This part bridges a door bolt's sliding bar and holds it to the door. Datum: the centre of the top face of the base it stands on, X along the bar.

The bar is 19.05 mm wide and 6.35 mm thick, with 1.5 mm corners. A spring holds its underside 2 mm above the datum and its top against your part. It should have 0.4 mm beside each flat side. The base is 19.05 mm in X and 51.6 mm in Y, with 6.3 mm holes at Y ±19.5, countersunk at 90° to 8.5 mm in its top face. Through each goes a brass eyelet with a 6 mm barrel and a 0.4 mm wall, whose funnel must lie in your part and seat a No. 10 flat-head screw (82°, head 9.78 mm) flush.

Pushing the door lifts the bar with 2.5 kN, mostly at one X end. A knob also strikes the X end of the top with 300 N. It must hold in a fire even if the eyelets melt. On show, bright brass, indoors; 60,000 a year.

Steel is needed for the fire, and at 60,000 a year a progressive die pays. I form a hat section from 2.28 mm S355 strip and plate it.

The tunnel is 19.85 x 8.35 mm inside. Its bends have an inside radius of 1.85 mm, which clears the bar's 1.5 mm corners while the bar is centred.

Each foot has a 7.5 mm hole with an 82° countersink, 10.8 mm across. That leaves room for the funnel's wall under a flush head. Without the eyelet, the head still overlaps the steel by up to 1.1 mm a side. The countersink starts right where the bend ends. Holes are drilled after forming, so that their pitch matches the base.

Each foot carries 1,250 N about 3.5 mm from the screw head's edge: 4,400 / 16.5 mm³ = 267 MPa against 355, if shared along the foot. The load isn't shared evenly, so I expect the seat rims to bed in before full load. A pull test must settle it.

The model, in FreeCAD:

```python
"""Strap. Origin: under the middle, level with the soles of the feet."""

import math

import FreeCAD as App
import Part
from FreeCAD import Vector

SINK_ANGLE = 82  # both seats take No. 10 flat-head screws, ASME B18.6: shank 4.83, head 9.78 across
CORNER_R = 0.8
BAR_W = 19.05
BAR_T = 6.35
GUIDE_L, GUIDE_W, GUIDE_HOLE_PITCH = 19.05, 51.6, 39
STRAP_T = 2.28
STRAP_BEND_R = 1.85
SADDLE_ROOM, SIDE_PLAY = 2, 0.4  # under and beside the bar
TUNNEL_W, TUNNEL_H = BAR_W + 2 * SIDE_PLAY, BAR_T + SADDLE_ROOM
STRAP_HOLE_D, STRAP_SINK_D = 7.5, 10.8

end, inside, outside = GUIDE_W / 2, TUNNEL_W / 2, TUNNEL_W / 2 + STRAP_T
top = TUNNEL_H + STRAP_T


def edges_at(shape, midpoints):
    return [e for e in shape.Edges
            if any((e.CenterOfMass - Vector(*p)).Length < 1e-3 for p in midpoints)]


profile = [
    (-end, 0), (-inside, 0), (-inside, TUNNEL_H), (inside, TUNNEL_H), (inside, 0), (end, 0),
    (end, STRAP_T), (outside, STRAP_T), (outside, top), (-outside, top), (-outside, STRAP_T), (-end, STRAP_T),
]
points = [Vector(-GUIDE_L / 2, y, z) for y, z in profile]
strap = Part.Face(Part.makePolygon(points + points[:1])).extrude(Vector(GUIDE_L, 0, 0))

# inner, then outer faces of the bends
strap = strap.makeFillet(STRAP_BEND_R, edges_at(strap, [
    (0, -inside, TUNNEL_H), (0, inside, TUNNEL_H), (0, -outside, STRAP_T), (0, outside, STRAP_T),
]))
strap = strap.makeFillet(STRAP_BEND_R + STRAP_T, edges_at(strap, [
    (0, -inside, 0), (0, inside, 0), (0, -outside, top), (0, outside, top),
]))
strap = strap.makeFillet(CORNER_R, edges_at(strap, [
    (x, y, STRAP_T / 2) for x in (-GUIDE_L / 2, GUIDE_L / 2) for y in (-end, end)
]))

sink_depth = (STRAP_SINK_D - STRAP_HOLE_D) / 2 / math.tan(math.radians(SINK_ANGLE / 2))
for y in (-GUIDE_HOLE_PITCH / 2, GUIDE_HOLE_PITCH / 2):
    hole = Part.makeCylinder(STRAP_HOLE_D / 2, STRAP_T, Vector(0, y, 0))
    sink = Part.makeCone(STRAP_HOLE_D / 2, STRAP_SINK_D / 2, sink_depth, Vector(0, y, STRAP_T - sink_depth))
    strap = strap.cut(hole).cut(sink)

result = strap
Part.show(result)
```
